Background: a safety laser scanner watches the open sides of a robot cell from one corner of its cabinet. This part holds it there. One per cell, 40 a year.

- Cabinet: a flat upright face with two M5 threads, 60 mm apart on a level line, and a 12 mm cable hole midway between them.
- Scanner: 0.67 kg, 105 mm wide and 105 deep. Its back stands 10 mm off the cabinet's face.
- Each side of the scanner has two M5 threads, 45 and 85 mm out from the cabinet's face, level with the cabinet's threads.
- The scanner's body reaches from 21 mm below that level to 23 mm above it. Its window starts there, and nothing may stand in front of it.
- The cable passes behind the scanner into the cabinet.
- Coolant drips; people's legs pass by.

The scanner is held by its sides and the cabinet offers a face behind it, so the shape is a U: a base on the cabinet and an arm along each side. It is one strip of 3 mm S235 with two bends, cut by laser and powder coated. Its inside width is 105.8 mm between the bare arms, give or take 0.3. At the scanner's own 105 mm, powder coat of about 0.08 mm on each arm would leave 104.8, so the scanner would have to be forced in and would scrape the coat. Even the narrowest bracket, bent to 105.5, keeps 105.3 after coating; the side screws then draw the arms against the body.

The strip is 30 mm high and centred on the screws, so it reaches 15 mm up where the window starts at 23. The arms are 100 mm long, which leaves 15 mm beyond the outer holes. They stand 3 mm proud of the scanner's sides where legs pass, and square corners there could cut. So the four corners of their free ends are rounded to a radius of 10 mm, and all edges are broken before coating.

The base is 3 mm thick and the scanner's back is at 10. The 7 mm between them take low screw heads and the cable's turn. The base has two 5.5 mm holes, 60 apart, and a 12 mm hole for the cable with its grommet. Each arm has two 5.5 mm holes.

The part in build123d (millimetres):

```python
"""Scanner bracket. The origin is the cable hole's centre on the cabinet's face: x runs level along the face, y up, and z outward, so UP here means away from the cabinet."""

import math
from build123d import *

def polar(radius, angle):
    return Vector(radius * math.cos(math.radians(angle)), radius * math.sin(math.radians(angle)))


def heading(v):
    return math.degrees(math.atan2(v.Y, v.X))


def grid(xs, ys):
    return [Vector(x, y) for x in xs for y in ys]


CLEAR = {2.5: 2.9, 3: 3.4, 4: 4.5, 5: 5.5, 6: 6.6, 8: 9, 10: 11, 16: 17.5}  # ISO 273, medium
SCANNER_CABLE_D = 12
SCANNER_W = 105
BRACKET_T = 3
BRACKET_H = 30
BRACKET_ARM = 100
BRACKET_PLAY = 0.8  # the bare arms stand so much wider than the scanner, for the coat and the bends' tolerance
BRACKET_CORNER = 10  # radius of the arms' free corners, where legs pass
BRACKET_SCREW_X = 30
SCANNER_SCREW_OUT = (45, 85)
UP, DOWN, LEFT, RIGHT, FRONT, BACK = (Vector(v) for v in ((0, 0, 1), (0, 0, -1), (-1, 0, 0), (1, 0, 0), (0, -1, 0), (0, 1, 0)))


def polygon(*corners):
    """The outline through corners (x, y), or (x, y, radius) where it is rounded."""
    points, ends, edges = [Vector(c[0], c[1]) for c in corners], [], []
    for k, (p, corner) in enumerate(zip(points, corners)):
        back, on = (points[k - 1] - p).normalized(), (points[(k + 1) % len(points)] - p).normalized()
        radius, half = corner[2] if len(corner) > 2 else 0, math.radians(back.get_angle(on)) / 2
        ends.append((p + back * radius / math.tan(half), p + (back + on).normalized() * (radius / math.sin(half) - radius), p + on * radius / math.tan(half)))
    for (a, middle, b), following in zip(ends, ends[1:] + ends[:1]):
        if (a - b).length > 1e-6:
            edges.append(Edge.make_three_point_arc(a, middle, b))
        if (b - following[0]).length > 1e-6:
            edges.append(Edge.make_line(b, following[0]))
    return Face(Wire(edges))


def faces_of_sheet(points, t, radius):
    """The corners of both faces of a bent sheet that lies to the left of the points."""
    points = [Vector(p) for p in points]
    ways = [heading(b - a) for a, b in zip(points, points[1:])]
    right, left = [], []
    for p, come, go in zip(points, ways[:1] + ways, ways + ways[-1:]):
        turn = (go - come + 180) % 360 - 180
        q = p + polar(t / math.cos(math.radians(turn / 2)), come + turn / 2 + 90)
        right.append((p.X, p.Y, bool(turn) * (radius + t * (turn > 0))))
        left.append((q.X, q.Y, bool(turn) * (radius + t * (turn < 0))))
    return right, left


def folded(points, t):
    """The section of sheet that is bent with an inner radius of one thickness."""
    right, left = faces_of_sheet(points, t, t)
    return polygon(*right, *left[::-1])


def half_section(*corners):
    """Half the section of a round piece about z, through corners (diameter, z), or (diameter, z, chamfer)."""
    points, out = [Vector(c[0] / 2, 0, c[1]) for c in corners], []
    for k, (p, corner) in enumerate(zip(points, corners)):
        neighbours = (points[k - 1], points[(k + 1) % len(points)])
        out += [p + (q - p).normalized() * corner[2] for q in neighbours] if len(corner) > 2 else [p]
    return Face(Wire.make_polygon(out))


def boss(sketch, start, end, plane=Plane.XY, mode=Mode.ADD):
    """Extrudes a sketch from one height over its plane to another."""
    extrude(plane.offset(start) * sketch, end - start, dir=plane.z_dir, mode=mode)


def holes(mouths, way, *steps):
    """Cuts holes along a way; the steps (diameter, depth) run from the mouth inward."""
    corners = [(0, steps[0][1]), *steps] + [(0, steps[-1][1])] * bool(steps[-1][0])
    tool = Solid.revolve(half_section(*corners), 360, Axis.Z)
    with Locations(*[Plane(mouth, z_dir=way) for mouth in mouths]):
        add(tool, mode=Mode.SUBTRACT)


def drilled(mouths, way, d, depth):
    holes(mouths, way, (d, 0), (d, depth))


def both(half):
    return (-half, half)


UPRIGHT = Plane.XZ  # x and z, extruded toward -y
BRACKET_HALF = (SCANNER_W + BRACKET_PLAY) / 2 + BRACKET_T
BRACKET_SECTION = [(-BRACKET_HALF, BRACKET_ARM), (-BRACKET_HALF, 0), (BRACKET_HALF, 0), (BRACKET_HALF, BRACKET_ARM)]

with BuildPart() as bracket:
    boss(folded(BRACKET_SECTION, BRACKET_T), *both(BRACKET_H / 2), UPRIGHT)
    fillet(bracket.edges().filter_by(Axis.X).group_by(Axis.Z)[-1], BRACKET_CORNER)  # all other edges are broken before coating
    drilled(grid(both(BRACKET_SCREW_X), (0,)), UP, CLEAR[5], BRACKET_T)
    drilled([(0, 0, 0)], UP, SCANNER_CABLE_D, BRACKET_T)
    drilled([(BRACKET_HALF, 0, z) for z in SCANNER_SCREW_OUT], LEFT, CLEAR[5], 2 * BRACKET_HALF)

result = bracket.part
```
